- Upper weather cover of a drone's body; it must lift straight off with the arm sockets in place.
- Datum: body centre, on the plane where the cover meets the belly; nose −y, mm.
- Six arm sockets at (±171, 0) and (±135, ±131), axes 31 up and rising 4°; corner arms point 64° from x. Each carries a panel square to its arm, 49.4 wide, reaching 22.2 above the axis, with 19.7 corners.
- Inside: equipment deck at 53; parachute ø80 at (0, 145), top at 114; compass at (66, 140), top at 117; stub antennas at (±132, 84), tops at 105.
- A removable cap, 119 wide, from y −126 to 195 without its finger lip, seals on a strip 1 to 4 inside its edge. Parachute and electronics are reached through it.
- Rain, sun, 45 °C. Radio signals must pass.
- 80 a year.

The cover is large, thin and needed 80 times a year, so I vacuum-form it from ASA, which stands sunlight and lets radio through. An injection mould of this size wouldn't pay. The wall is 1.5 mm.

Forming sets the shape. The hull's walls lean 3 to 9° so that it leaves the tool, and its edges are rounded. It is 437 mm long and 346 mm over the side bosses at the rim. Two raised ears give the stub antennas room without lifting the whole roof.

Each arm's notch is routed 50 mm wide and 22.5 mm above the axis, which leaves 0.3 mm round the panel. It is open down to the rim; a closed hole would trap the cover on the sockets.

The hatch is cut 7 mm inside the cap's edge, so it is 105 mm across at its widest. That leaves a ledge under the whole seal and still clears the parachute's 80 mm mouth.

The model, in CadQuery:

```python
"""Shell. Heights are from the ground: the brief's datum plane, the cover's rim, lies at z = 322."""

import math
import cadquery as cq

ROOT_Z = 353
DIHEDRAL = 4
SIDE_ROOT, CORNER_X, CORNER_Y, CORNER_AZIMUTH = 171, 135, 131, 64
ROOT_PLAN = [(SIDE_ROOT, 0, 0), (CORNER_X, CORNER_Y, CORNER_AZIMUTH), (-CORNER_X, CORNER_Y, 180 - CORNER_AZIMUTH),
             (-SIDE_ROOT, 0, 180), (-CORNER_X, -CORNER_Y, 180 + CORNER_AZIMUTH), (CORNER_X, -CORNER_Y, -CORNER_AZIMUTH)]
WALL, RIM_Z, ROOF_FOOT = 1.5, 322, 300
HULL = [(-77, -215, 3), (77, -215, 4), (110, -146, 4), (128, -70, 4), (128, 100, 4), (110, 146, 4),
        (79, 222, 9), (-79, 222, 4), (-110, 146, 4), (-128, 100, 4), (-128, -70, 4), (-110, -146, 4)]  # no tuck under the nose
ROOF = [(-230, 122, 366, 6), (-185, 123, 402, 4.5), (-140, 126, 428, 3.4), (-70, 134, 450, 3.5),
        (10, 137, 459, 3.6), (90, 137, 457, 3.6), (165, 133, 450, 3.9), (240, 128, 439, 4.4)]  # y, half width, crown, fullness
SPONSON = [(90, -112, 5), (160, -112, 9), (160, 60, 5), (90, 60, 0)]
SPONSON_ROOF = [((150, 0, 381), (0.3, 0, 1))]
EAR = [(95, 18, 5), (163, 18, 5), (163, 104, 4), (95, 137, 0)]
EAR_ROOF = [((133, 100, 440), (0.6, -0.2, 1)), ((133, 100, 440), (-0.6, -0.2, 1))]
SIDE_BOSS, CORNER_BOSS, BOSS_HALF = (30, 12), (35, 33), 33  # height over the arm's axis, corner radius
NOTCH_HALF = 25
NOTCH_TOP = 22.5
NOTCH_R = 20
CAP_PLAN = [(28, -126, 31), (60, 60, 150), (56, 195, 20)]  # x, y, corner radius
CAP_LAP = 7
PLATE = 2
UPPER_Z = 373
DECK_Z = UPPER_Z + PLATE


def sin(degrees):
    return math.sin(math.radians(degrees))


def cos(degrees):
    return math.cos(math.radians(degrees))


def tan(degrees):
    return math.tan(math.radians(degrees))


ROOTS = [cq.Location((x, y, ROOT_Z), (0, 0, 1), azimuth) * cq.Location((0, 0, 0), (0, 1, 0), -DIHEDRAL)
         for x, y, azimuth in ROOT_PLAN]  # X is the arm's axis, Z is up


def both_sides(half):
    """A closed outline from its right half, front to back."""
    return [*half, *[(-x, *rest) for x, *rest in reversed(half)]]


def rounded(corners):
    """A polygon of (x, y, corner radius)."""
    outline = cq.Wire.makePolygon([cq.Vector(x, y, 0) for x, y, _ in corners], close=True)
    for x, y, radius in corners:
        corner = min(outline.Vertices(), key=lambda v: math.hypot(v.X - x, v.Y - y))
        outline = outline.fillet2D(radius, [corner])
    return outline


def faceted(plan, lids, wall, radius=0):
    """A lump with drafted walls on a plan, closed by lids (point, normal), and set in all round by wall."""
    sides = [((x0, y0, RIM_Z), cq.Vector(y1 - y0, x0 - x1, 0).normalized() + cq.Vector(0, 0, tan(lean)))
             for (x0, y0, lean), (x1, y1, _) in zip(plan, plan[1:] + plan[:1])]
    lump = cq.Workplane("XY").box(600, 600, 210).translate((0, 0, RIM_Z + 92))
    for origin, normal in sides + lids:
        outside = (
            cq.Workplane(cq.Plane(origin, normal=normal))
            .workplane(offset=-wall)
            .rect(2000, 2000)
            .extrude(1000)
        )
        lump = lump.cut(outside)
    if radius:
        lump = lump.edges("not <Z").fillet(radius - wall)
    return lump


def roof(wall):
    """The vault from nose to tail, set in by wall."""
    rays = [(cos(angle), sin(angle)) for angle in range(0, 181, 15)]
    arches = []
    for k, (y, half, crown, full) in enumerate(ROOF):
        before, after = ROOF[max(k - 1, 0)], ROOF[min(k + 1, len(ROOF) - 1)]
        rise = crown - ROOF_FOOT - wall * math.hypot(1, (after[2] - before[2]) / (after[0] - before[0]))
        reach = [(abs(c) ** full + abs(s) ** full) ** (-1 / full) for c, s in rays]
        arch = [((half - 0.8 * wall) * c * r, ROOF_FOOT + rise * s * r) for (c, s), r in zip(rays, reach)]
        arches.append(
            cq.Workplane("XZ", origin=(0, y, 0))
            .spline(arch, parameters=list(range(len(arch))))
            .close()
            .val()
        )
    return cq.Workplane(obj=cq.Solid.makeLoft(arches))


def arm_boss(top, corner, wall):
    arches = []
    for u in (-wall, -62):
        grow = -0.06 * u - wall
        outline = both_sides([(BOSS_HALF + 5 + grow, -44), (BOSS_HALF + grow, top + grow)])
        arch = cq.Wire.makePolygon([cq.Vector(u, y, z) for y, z in outline], close=True)
        arches.append(arch.fillet2D(corner + grow, [v for v in arch.Vertices() if v.Z > 0]))
    boss = cq.Workplane(obj=cq.Solid.makeLoft(arches, True))
    return boss.faces(">X").edges("not <Z").fillet(5 - wall)


def upper_skin(wall):
    """The shell as one solid, set in by wall: hull, sponsons, antenna ears and six arm bosses."""
    skin = (
        faceted(HULL, [], wall)
        .edges("not #Z")
        .fillet(16 - wall)
        .intersect(roof(wall))
        .faces(">Z")
        .edges()
        .fillet(9 - wall)
    )
    flanks = [faceted(SPONSON, SPONSON_ROOF, wall, radius=8), faceted(EAR, EAR_ROOF, wall, radius=6)]
    flanks += [flank.mirror("YZ") for flank in flanks]
    bosses = [arm_boss(*(CORNER_BOSS if k % 3 else SIDE_BOSS), wall).val().moved(root) for k, root in enumerate(ROOTS)]
    return cq.Workplane(obj=skin.val().fuse(*[flank.val() for flank in flanks], *bosses).clean())


def notch():
    """The shell's notch round an arm socket, seen along the arm; it is open to the rim."""
    return (
        cq.Workplane("XY")
        .box(12, 2 * NOTCH_HALF, 90)
        .edges("|X")
        .fillet(NOTCH_R)
        .translate((0, 0, NOTCH_TOP - 45))
    )


shell = upper_skin(0).cut(upper_skin(WALL))
shell = shell.cut(cq.Workplane("XY", origin=(0, 0, RIM_Z)).rect(600, 600).extrude(-100))
for root in ROOTS:
    shell = shell.cut(cq.Workplane(obj=notch().val().moved(root)))

# hatch under the cap
hatch = (
    cq.Workplane(obj=rounded(both_sides(CAP_PLAN)))
    .toPending()
    .offset2D(-CAP_LAP)
    .extrude(100)
    .translate((0, 0, DECK_Z))
)
shell = shell.cut(hatch)

result = shell
```
